- A touch computer sits in a plastic front cover, its bezel on the front of a ledge. One clamp at each side holds it there from behind.
- Datum: the computer's back face at its side edge. x runs outward, y along the edge from its middle, z forward.
- Computer: M4 threads in the back at x −10, y ±45. Its side is the plane x = 0.
- Ledge: back face at z 42, flat from x 1 to x 15.9.
- Two rubber feet per clamp, 10 mm across and 6 mm high, press on the ledge. They should be squeezed by about 15%.
- Load: the 2.2 kg computer with the cover face down, 2.2 × 9.81 / 2 = 11 N per clamp.
- Electronics compartment, dry, rooms at 10 to 35 °C.
- Two per instrument: 1600 a year.

From the computer's back to the ledge there is a step of 42 mm, so the clamp is a Z: a foot on the computer, a riser beside it and a toe over the ledge. It is laser-cut from 1.5 mm DC01 steel, bent twice and zinc-plated.

The toe's height follows from the rubber. Feet of 6 mm squeezed by 15% are 5.1 mm high, so the toe's face lies at 42 − 5.1 = 36.9 mm. The 0.9 mm of squeeze also takes up variation in the moulded ledge.

The riser stands 2.25 mm off the computer's side. The toe reaches x 16, which seats the feet at x 10, wholly on the flat of the ledge.

A length of 120 mm takes both screws, 90 mm apart, with 15 mm beyond each. At the screws, the computer's weight bends the sheet with 11 × 20 / (111 × 1.5² / 6) = 5 MPa. The squeezed rubber adds to that, which is to be tested.

The part in CadQuery (millimetres):

```python
"""Screen clamp."""

import cadquery as cq

SIDES = (-1, 1)
T = 1.5
M = T / 2  # from a face to the middle of the sheet
WALL = 3
M4_CLEAR = 4.5
PC_BODY = (252, 200, 45)
BUMPER_H = 6
CLAMP_REACH = PC_BODY[2] - WALL - 0.85 * BUMPER_H  # the clamps' pads are squeezed by 15%

# Folded sheet: bends of radius T inside and 2 * T outside
clamp = (
    cq.Workplane("XZ")
    .moveTo(-18, -T)
    .lineTo(3 + M - 2 * T, -T)
    .tangentArcPoint((2 * T, 2 * T))
    .lineTo(3 + M, CLAMP_REACH - 2 * T)
    .tangentArcPoint((T, T))
    .lineTo(16, CLAMP_REACH - T)
    .lineTo(16, CLAMP_REACH)
    .lineTo(3 + M + T, CLAMP_REACH)
    .tangentArcPoint((-2 * T, -2 * T))
    .lineTo(3 - M, T)
    .tangentArcPoint((-T, -T))
    .lineTo(-18, 0)
    .close()
    .extrude(60, both=True)
)

# Screw holes in the lower flange
screws = (
    cq.Workplane("XY", origin=(0, 0, -T))
    .pushPoints([(-10, s * 45) for s in SIDES])
    .circle(M4_CLEAR / 2)
    .extrude(8)
)

result = clamp.cut(screws)
```
